Eight of these hold boards of up to 80 kg by vacuum. Each is an air chamber that hangs in a carrier and grips through foam.

Datum: the middle of the underside.
- The carrier's flanges are 130 mm apart inside. M6 screws come through both, 32 mm up, at −460 and +470 mm along the length.
- The foam below is 130 mm wide, with 30 mm openings in two rows at ±25 mm, 20 to a row, 58 mm apart.
- End covers 8 mm thick bring the length to 1,196 mm. Each has two M5 screws, at ±55 mm and 32 mm up.
- On top, at +550 mm, are a hose nipple (M24 × 1.5) in the middle and a vacuum switch (M10) at −42 mm. Both threads are 10 mm long.

Vacuum is 0.25 bar. One blower of 300 m³/h feeds all eight, and six openings of a bar may lie uncovered. Yearly need: 480.

At 480 pieces, or 566 m a year, an extrusion die pays. The section in 6063-T6 then brings the chamber, the screw ports and the thick places for threads in one step. Sawing to 1,180 mm, drilling and anodising finish it.

The section is 130 × 56 mm with 5 mm sides and 3 mm top and bottom. At 0.25 bar the bottom, 120 mm wide inside, sees about 20 MPa. Two ribs make the top 10 mm thick under the nipple and the switch. A round port in each side wall takes the M5 cover screws at its ends. It also thickens the wall for the M6 threads, which stop short of the chamber.

Each foam opening gets one 2 mm hole. Uncovered, it passes about 1.4 m³/h, so six cost 8 m³/h and the other bars keep their grip.

The model, in build123d:

```python
"""Suction bar. The origin is the middle of the underside; x runs across, y up and z along the length."""

from build123d import *

THIN_WALL = 3
CARRIER_SCREWS = (140, 1070)
BAR_W = 130
BAR_H = 56
BAR_L = 1180
BAR_Y = 600
BAR_SCREW_Z = 32
BAR_PORTS = [(-55, BAR_SCREW_Z), (55, BAR_SCREW_Z)]
SUCTION_HOLES = [(x, (k - 9.5) * 58) for x in (-25, 25) for k in range(20)]
NIPPLE_AT = 550
VACUUM_SWITCH_X = -42
BAR_RIB = 10
PITCH = {4: 0.7, 5: 0.8, 6: 1, 8: 1.25, 10: 1.5, 12: 1.75, 14: 2, 16: 2}  # ISO 261 coarse
EX, EY, EZ = Vector(1, 0, 0), Vector(0, 1, 0), Vector(0, 0, 1)
BOTH = (-1, 1)
CUT = Mode.SUBTRACT


def at(x, y, z, up=EZ, along=None):
    return Plane((x, y, z), x_dir=along or (EY if abs(up.X) > 0.9 else EX), z_dir=up).location


def boss(d, length, points=((0, 0),), way=EZ, mode=Mode.ADD):
    """A cylinder from each point along the way."""
    with Locations(*[at(*Vector(p), way) for p in points]):
        Cylinder(d / 2, length, align=(Align.CENTER, Align.CENTER, Align.MIN), mode=mode)


def holes(d, depth, points=((0, 0),), way=EZ):
    boss(d, depth, points, way, CUT)


def tapped(m, depth, points, way=EZ):
    """Blind threads, drilled three pitches deeper than they are tapped."""
    holes(m, depth, points, way)
    holes(m - PITCH[m], depth + 3 * PITCH[m], points, way)


def suction_section():
    with BuildSketch() as section:
        with Locations((0, BAR_H / 2)):
            RectangleRounded(BAR_W, BAR_H, 2)
            RectangleRounded(BAR_W - 10, BAR_H - 2 * THIN_WALL, 3, mode=CUT)
        for x, wide in ((0, 36), (VACUUM_SWITCH_X, 18)):
            with Locations((x, BAR_H - BAR_RIB / 2)):
                Rectangle(wide, BAR_RIB)
        with Locations(*BAR_PORTS):
            Circle(7)
            Circle((5 - PITCH[5]) / 2, mode=CUT)
        with Locations((-BAR_W / 2, 12), (BAR_W / 2, 12)):
            Rectangle(4, 5, mode=CUT)
    return section.sketch


with BuildPart() as bar:
    extrude(suction_section(), amount=BAR_L / 2, both=True)
    for s in BOTH:
        holes(5, 14, [(x, y, s * BAR_L / 2) for x, y in BAR_PORTS], EZ * -s)
        tapped(6, 10.5, [(s * BAR_W / 2, BAR_SCREW_Z, y - BAR_Y) for y in CARRIER_SCREWS], EX * -s)  # they stop short of the chamber
    holes(2, THIN_WALL, [(x, 0, z) for x, z in SUCTION_HOLES], EY)  # small, so that uncovered cells leak little
    holes(24, BAR_RIB, [(0, BAR_H, NIPPLE_AT)], -EY)
    holes(10, BAR_RIB, [(VACUUM_SWITCH_X, BAR_H, NIPPLE_AT)], -EY)

result = bar.part
```
